The removable head cover of an egg-shaped indoor robot. It holds a camera and microphones, and someone may lean on it with 200 N.
- Skin about the upright axis (radius/height): 169/336, 144/381, 110/425, 62/463, 0/480.
- Mounting axis: from (−15.5, 0, 358), leaning 10.5° toward −x, the front. Heights run along it, angles from +x.
- Carrier: seat at 14.5; inward lip, radius 130, height 10 to 14.5, wall behind it at radius 134. Its four 15° gates lie at 63, 153, 233 and 343°. M3 thread at radius 118, 0°.
- Light ring's dam: radius 141 to 143, top at 15.
- Camera: board 24 behind the front skin at height 415 above the floor, screws 28 square; pane 14 × 2.
- Microphone board: 17 under the crown, three screws at radius 24, four ports at radius 38, each heard separately. On each port lie a water-repellent mesh, 10 across and 0.2 thick, and a foam ring, 10 across and 3 thick, to be squeezed by 0.8.
- Stick-on antenna, 35 × 8.
- Drips stay out. 40 a year.

A double-curved cover with hooks, bosses and sound ducts would need a costly mould for only 40 a year. Sintered PA12 forms them in one piece; filling and paint give the gloss.

The wall is 3 mm, and a 4.5 mm foot ring spreads a lean over the carrier's seat. Four hooks reach to radius 133.4, so they catch 3.4 mm under the lip with 0.6 mm of play. They pass the gates and turn 18 degrees. Their uneven spacing, at 45, 135, 215 and 325 degrees, lets the dome on one way only, and one screw stops it turning back.

A groove from radius 140 to 144 clears the dam by 1 mm, so drips must climb to get in. The lock screw's well opens upward through the skin; left open, it would gather water, which creeps past the screw into the robot. So a rubber plug 7 mm across is pressed into the mouth of the 6.5 mm well once the screw is tight. It is cut from round cord, 15 mm long on its longer side, with its top slanted to lie flush with the skin, so that no water stands on it. A pick draws it out before the dome comes off.

Camera bosses reach 24 mm behind the skin. The pane sits in a rebate 14.4 mm wide. Each microphone has its own 2.5 mm duct through the thickened crown. It ends 2.4 mm above the board, on the foam ring, and the mesh under that keeps drips out. The other crown holes are blind, 3.5 mm deep, so they let no water through.

The model, in CadQuery:

```python
"""Dome. It is built on the ring's axis. Its foot has the bayonet's hooks; each microphone has a duct of its own."""

import math
import cadquery as cq

WALL = 3
GAP = 0.3  # by which the lens's pane lies below the skin
PLAY = 0.2
EGG = ((0, 21), (58, 24), (113, 46), (150, 91), (173, 141), (185, 191), (188, 240), (183, 288), (167, 336), (142, 381), (108, 425), (60, 463), (0, 480))  # radius, height
DOME = (*EGG[:7], (184, 288), (169, 336), (144, 381), (110, 425), (62, 463), EGG[-1])
WELL_D = 6.5
BOSS_D = 10
M3_CLEAR = 3.4
SMALL_PILOT = 1.7
RING_CENTRE, RING_TILT = (-15.5, 0, 358), 10.5
RING_BORE_R = 141
RING_H = 12
DAM_W, DAM_H = 2, 3  # round the ring's bore, which keeps drips from the LEDs
DOME_SEAT, DOME_RING_T = 14.5, 4.5
LED_WALL_R = 137
HOOK_R = 130
HOOK_ARC = 12
HOOK_PLAY = 0.6
LIP_T = 4.5
LOCK_R = 118
HOOK_AT = (45, 135, 215, 325)  # uneven, so that the dome goes on one way only
LENS_Z, LENS_D = 415, 14
CAMERA_DEPTH, CAMERA_PITCH = 24, 28
CROWN_Z, CROWN_RINGS, CROWN_PITCH, CROWN_HOLE = 478, 4, 9.5, 2.5
CROWN_DEPTH = 3.5  # the holes are blind, but for the microphones' four ducts
MIC_DEPTH = 17
MIC_SCREW_R = 24
MIC_SEAL, MIC_SQUEEZE, MEMBRANE_T = (3, 10, 3), 0.8, 0.2
WINDOW = (35, 17, 2)
MIC_R = CROWN_RINGS * CROWN_PITCH
RING = cq.Location(RING_CENTRE, (0, 1, 0), -RING_TILT)
ON_RING = RING.inverse
SIDES = (-1, 1)  # left, right


def corners(length, width):
    return [(i * length / 2, j * width / 2) for i in SIDES for j in SIDES]


def circle_of(radius, count, start=0):
    return [(radius * math.cos(a), radius * math.sin(a)) for a in (math.radians(start + 360 * k / count) for k in range(count))]


def spread(frame, points):
    """Places at the given points of the frame."""
    return [frame * cq.Location((x, y, 0)) for x, y in points]


meridian = cq.Edge.makeSpline([cq.Vector(x, y, 0) for x, y in DOME], tangents=[cq.Vector(1, 0, 0), cq.Vector(-1, 0, 0)], scale=False)


def on_skin(z):
    """The place on the front of the skin at that height, looking outward."""
    low, high = 0, 1
    for _ in range(24):
        middle = (low + high) / 2
        low, high = (middle, high) if meridian.positionAt(middle).y < z else (low, middle)
    spot, run = meridian.positionAt(low), meridian.tangentAt(low)
    return cq.Location(cq.Plane((-spot.x, 0, spot.y), (0, -1, 0), (-run.y, 0, -run.x)))


def egg(inset=0):
    """The egg on the ring's axis, inset below its skin."""
    steps = 18
    length = meridian.Length()
    spots = []
    for k in range(steps + 1):
        spot, run = meridian.positionAt(k / steps), meridian.tangentAt(k / steps)
        spots.append((spot.x - run.y * inset, spot.y + run.x * inset))
    spots[0], spots[-1] = (0, DOME[0][1] + inset), (0, DOME[-1][1] - inset)
    body = (
        cq.Workplane("XZ")
        .spline(spots, tangents=[(length, 0), (-length, 0)], parameters=[k / steps for k in range(steps + 1)], scale=False)
        .close()
        .revolve(360, (0, 0), (0, 1))
        .rotate((0, 0, 0), (0, 0, 1), 25)
    )
    return cq.Workplane(obj=body.val().moved(ON_RING))


def above(z):
    """All the space over that height."""
    return cq.Workplane(origin=(0, 0, z)).box(500, 500, 200, centered=(True, True, False))


def rods(places, d, start, end):
    """A cylinder at each place, from start to end along its z."""
    rod = cq.Solid.makeCylinder(d / 2, end - start, cq.Vector(0, 0, start))
    return cq.Workplane().newObject([rod.moved(place) for place in places])


def hooks(inner, outer, start, end):
    """A sector of a ring at each of the hooks' places, from start to end along z."""
    c, s = math.cos(math.radians(HOOK_ARC / 2)), math.sin(math.radians(HOOK_ARC / 2))
    hook = (
        cq.Workplane(origin=(0, 0, start))
        .moveTo(inner * c, -inner * s)
        .threePointArc((inner, 0), (inner * c, inner * s))
        .lineTo(outer * c, outer * s)
        .threePointArc((outer, 0), (outer * c, -outer * s))
        .close()
        .extrude(end - start)
    )
    return cq.Workplane().newObject([hook.val().rotate(cq.Vector(0, 0, 0), cq.Vector(0, 0, 1), turn) for turn in HOOK_AT])


lens, crown = ON_RING * on_skin(LENS_Z), ON_RING * on_skin(CROWN_Z)
duct_spots = circle_of(MIC_R, 4, 45)
ducts = spread(crown, duct_spots)
lock = [cq.Location((LOCK_R, 0, DOME_SEAT))]
camera_bosses, board_bosses = spread(lens, corners(CAMERA_PITCH, CAMERA_PITCH)), spread(crown, circle_of(MIC_SCREW_R, 3, 90))
skin = egg()


def crown_places():
    """The crown's blind holes, ring by ring, each on the skin."""
    spots = [(0, 0), *[p for ring in range(1, CROWN_RINGS + 1) for p in circle_of(ring * CROWN_PITCH, 6 * ring)]]
    body = skin.val().moved(crown.inverse)
    places = []
    for x, y in spots:
        if all(math.dist((x, y), duct) > CROWN_HOLE for duct in duct_spots):
            line = cq.Edge.makeLine(cq.Vector(x, y, 5), cq.Vector(x, y, -30))
            top = max(vertex.Z for vertex in line.intersect(body).Vertices())
            places.append(crown * cq.Location((x, y, top)))
    return places


# the thick wall under the crown's holes
pad = rods([crown], 2 * MIC_R + 2 * WALL + CROWN_HOLE, -2 * MIC_DEPTH, 0).cut(egg(CROWN_DEPTH + 1.5))

room = (
    egg(WALL)
    .intersect(above(DOME_SEAT + DOME_RING_T))
    .union(cq.Workplane().circle(LOCK_R).extrude(DOME_SEAT + DOME_RING_T))
    .cut(pad)
    .cut(rods(lock, BOSS_D + 4, 0, 60))
    .cut(rods([lens], LENS_D + 2 * WALL, -10, 0))
    .cut(rods(camera_bosses, 5.5, -CAMERA_DEPTH, 0))
    .cut(rods(board_bosses, 6, -MIC_DEPTH, 0))
    .cut(rods(ducts, MIC_SEAL[1] + 1, MEMBRANE_T + MIC_SEAL[2] - MIC_SQUEEZE - MIC_DEPTH, 0))
)

# groove over the light ring's dam
groove = (
    cq.Workplane(origin=(0, 0, DOME_SEAT))
    .circle(RING_BORE_R + DAM_W + 1)
    .circle(RING_BORE_R - 1)
    .extrude(RING_H + DAM_H + 1 - DOME_SEAT)
)

dome = (
    skin.intersect(above(DOME_SEAT))
    .cut(room)
    .union(hooks(HOOK_R - 4, HOOK_R - HOOK_PLAY, DOME_SEAT - 8.5, DOME_SEAT + 1))
    .union(hooks(HOOK_R - 1, LED_WALL_R - WALL - HOOK_PLAY, DOME_SEAT - 8.5, DOME_SEAT - LIP_T - HOOK_PLAY))
    .cut(groove)
    # a screw's hole through a seat one wall thick, and the well above it
    .cut(rods(lock, M3_CLEAR, -1, WALL))
    .cut(rods(lock, WELL_D, WALL, 60))  # a 7 mm rubber plug closes its mouth against drips
    .cut(rods([lens], LENS_D + 2 * PLAY, -WINDOW[2] - GAP, 2))
    .cut(rods([lens], LENS_D - 3, -2 * WALL, 0))
    .cut(rods([lens], LENS_D + 1, -11, -WALL - 2))
    .cut(rods(camera_bosses, SMALL_PILOT, -CAMERA_DEPTH - 1, -CAMERA_DEPTH + 7))
    .cut(rods(board_bosses, SMALL_PILOT, -MIC_DEPTH - 1, -MIC_DEPTH + 6))
    .cut(rods(crown_places(), CROWN_HOLE, -CROWN_DEPTH, 2))
    .cut(rods(ducts, CROWN_HOLE, -MIC_DEPTH, 0))
)

result = dome
```
